The tail boom of a 300 kg unmanned helicopter bolts to a sloping end plate. The frame holds that plate only at mid-height, by the ends of two tubes, and it needs a brace above each of them.

- Datum: the corner where a tube's level top face meets the plate. The angle between them, measured above the tube, is 110 degrees.
- The frame tube is a 30 mm aluminium box with 2 mm walls. Its top is free for 290 mm ahead of the corner.
- The plate is 3 mm aluminium. It wants support 200 to 250 mm up its face from the corner.
- A 3 g landing puts 300 N m of boom moment on the plate. Shared by two braces, that is about 660 N each, square to the plate.
- The joints are permanent and sit inside the body.
- 48 a year.

The brace closes a triangle whose corner is 110 degrees. If it rises at 35 degrees, the other two angles are equal, so both ends are cut at the same 55 degrees from square and the saw needs one setting. The length comes to 374 mm, and the brace meets both tube and plate 228 mm from the corner.

The 660 N acts square to the plate, 55 degrees off the brace's axis, so the brace carries 660 / cos 55° = 1.15 kN. A 25 x 1.5 mm round tube has 111 mm² and sees 10 MPa, far below the roughly 110 MPa that 6061 keeps beside a weld. Buckling would take over 30 kN.

It is sawn from 6061-T6, which welds to the aluminium at both ends. It needs no fittings, and no hole but a 2 mm vent for welding, drilled at the jig.

The model, in CadQuery:

```python
"""Boom strut, drawn lying along x. The origin is where its axis meets the frame tube's top, 228 mm ahead of the corner; x runs to the plate, and z points away from the corner. In place it rises at 35 degrees."""

import math
import cadquery as cq

TRANSOM_FOOT = (1060, 0, 757)
TRANSOM_LEAN = 20
BOX, UPPER_Z = 30, 985
BRACE_D, BRACE_WALL = 25, 1.5
BOOM_STRUT_X, BOOM_STRUT_ANGLE = 920, 35

TRANSOM = cq.Plane(TRANSOM_FOOT, xDir=(0, 1, 0), normal=(math.cos(math.radians(TRANSOM_LEAN)), 0, -math.sin(math.radians(TRANSOM_LEAN))))
DECK_Z = UPPER_Z + BOX / 2
BOOM_STRUT_WAY = cq.Vector(math.cos(math.radians(BOOM_STRUT_ANGLE)), 0, math.sin(math.radians(BOOM_STRUT_ANGLE)))


def to_transom(start, way):
    return (TRANSOM.origin - cq.Vector(start)).dot(TRANSOM.zDir) / way.dot(TRANSOM.zDir)


length = to_transom((BOOM_STRUT_X, 0, DECK_Z), BOOM_STRUT_WAY)
start, end = BOOM_STRUT_ANGLE - 90, BOOM_STRUT_ANGLE + TRANSOM_LEAN
start_run = BOX * math.tan(math.radians(start))
end_run = BOX * math.tan(math.radians(end))

# side view between the two saw cuts
between_cuts = (
    cq.Workplane("XZ")
    .polyline([(-start_run, -BOX), (length - end_run, -BOX), (length + end_run, BOX), (start_run, BOX)])
    .close()
    .extrude(BOX, both=True)
)

bar = (
    cq.Workplane("YZ")
    .workplane(offset=-BOX)
    .circle(BRACE_D / 2)
    .circle(BRACE_D / 2 - BRACE_WALL)
    .extrude(length + 2 * BOX)
    .intersect(between_cuts)
)

result = bar
```
